Design the outer left wall of an undercounter freezer, 2,000 a year, which holds in 81 mm of foam poured behind it and takes wiping with detergent. Measured from the cabinet's centreline (x), the door's face (y) and the ground (z), its outer face is at x = −297.5, from y = 50 to 595 and z = 20 to 825; roof, floor and back join it along its edges, and a control fascia covers the front above z = 781, held by an M4 screw at y = 80, z = 803. A magnetic door gasket 21 wide seats on its front edge round x = −282, a buried rail lies on its lower edge with M8 feet at y = 70 and 530 and M5 threads at y = 87, 101, 420 and 575, all at x = −280, and the rear edge takes two rivet nuts in 6 mm holes at x = −283, z = 50 and 225. Behind y = 375.5 and below z = 252 the wall encloses the compressor bay, which holds no foam; the floor steps up over it.

The gasket's magnet needs steel, and the foam will stiffen whatever skin it bonds to, so a thin sheet is enough: galvanised DX51D, 0.61 thick, powder coated for wiping. The lower rear corner, about 220 × 232 beside the compressor bay, has no foam to stiffen it; there the lower and rear flanges and the floor's step hold the sheet at its edges. One laser-cut blank is folded inward on all four edges, which needs no press tool.

Each flange is 27.5 wide. At the front that spans x = −270 to −297.5 and so carries the whole gasket, which reaches from −271.5 to −292.5. The same width gives roof, floor and back something to seal against, and holds the foot, rail and rivet-nut holes.

The front flange stops at z = 781, so the fascia can reach in above it. Flanges end about 1.2 short of the neighbouring folds, so that they do not collide on the brake; sealant closes those corners before foaming. Foot holes are 9 and M5 holes 5.5, clear of the threads in the rail.

The model, in OpenSCAD:

```openscad
/* Left side. */

$fn = 96;

SKIN = 0.61;
HALF = 297.5;
FRONT = 50;
REAR = 595;
BASE = 20;
TOP = 825;
LIP = 27.5;
FOOT_X = 280;
FOOT_Y = [70, 530];
ROOM_X = 215;
STEP_Y = 293;
WALL = HALF - ROOM_X;
BAY_Y = STEP_Y + WALL;
HINGE_SCREWS = [87, 101];
FASCIA_LOW = 781;
FASCIA_Z = (FASCIA_LOW + TOP) / 2;
SIDE_SCREW_Y = 80;
TRAY_SCREWS = [420, 575];
GRILLE_SCREWS = [for (z = [50, 225]) [283, z]];
RIVET_D = 6;
CLEAR_4 = 4.5;
CLEAR_5 = 5.5;
CLEAR_8 = 9;

bend = 2 * SKIN;

// Unit normal to the left of the line from p to q
function normal(p, q) = [p.y - q.y, q.x - p.x] / norm(q - p);

// One face of a folded sheet, at depth d from the outside
function face(corners, t, d) =
    let (
        last = len(corners) - 1,
        n = [for (i = [0:last - 1]) normal(corners[i], corners[i + 1])],
        steps = ceil($fn / 4)
    )
    [
        corners[0] + d * n[0],
        for (i = [1:last - 1])
            let (
                centre = corners[i] + 2 * t * (n[i - 1] + n[i]),
                start = atan2(-n[i - 1].y, -n[i - 1].x)
            )
            for (k = [0:steps])
                let (a = start + 90 * k / steps)
                centre + (2 * t - d) * [cos(a), sin(a)],
        corners[last] + d * n[last - 1]
    ];

// Section of a sheet bent left at the corners with an inside radius of t; it lies left of their line.
module fold(corners, t) {
    outside = face(corners, t, 0);
    inside = face(corners, t, t);
    polygon(concat(outside, [for (i = [len(inside) - 1:-1:0]) inside[i]]));
}

module hole(d, reach = 8) {
    cylinder(d = d, h = 2 * reach, center = true);
}

module side_panel() {
    difference() {
        union() {
            translate([0, REAR - bend, 0])
                rotate([90, 0, 0])
                    linear_extrude(REAR - FRONT - 2 * bend)
                        fold([[HALF - LIP, BASE], [HALF, BASE], [HALF, TOP], [HALF - LIP, TOP]], SKIN);
            translate([0, 0, BASE + bend])
                linear_extrude(FASCIA_LOW - BASE - bend)
                    fold([[HALF - LIP, FRONT], [HALF, FRONT], [HALF, BAY_Y]], SKIN);
            translate([0, 0, BASE + bend])
                linear_extrude(TOP - BASE - 2 * bend)
                    fold([[HALF, BAY_Y], [HALF, REAR], [HALF - LIP, REAR]], SKIN);
        }
        for (y = FOOT_Y)
            translate([FOOT_X, y, BASE]) hole(CLEAR_8);
        for (y = concat(HINGE_SCREWS, TRAY_SCREWS))
            translate([FOOT_X, y, BASE]) hole(CLEAR_5);
        translate([HALF, SIDE_SCREW_Y, FASCIA_Z])
            rotate([0, 90, 0]) hole(CLEAR_4);
        for (p = GRILLE_SCREWS)
            translate([p[0], REAR, p[1]])
                rotate([90, 0, 0]) hole(RIVET_D);
    }
}

mirror([1, 0, 0]) side_panel();
```
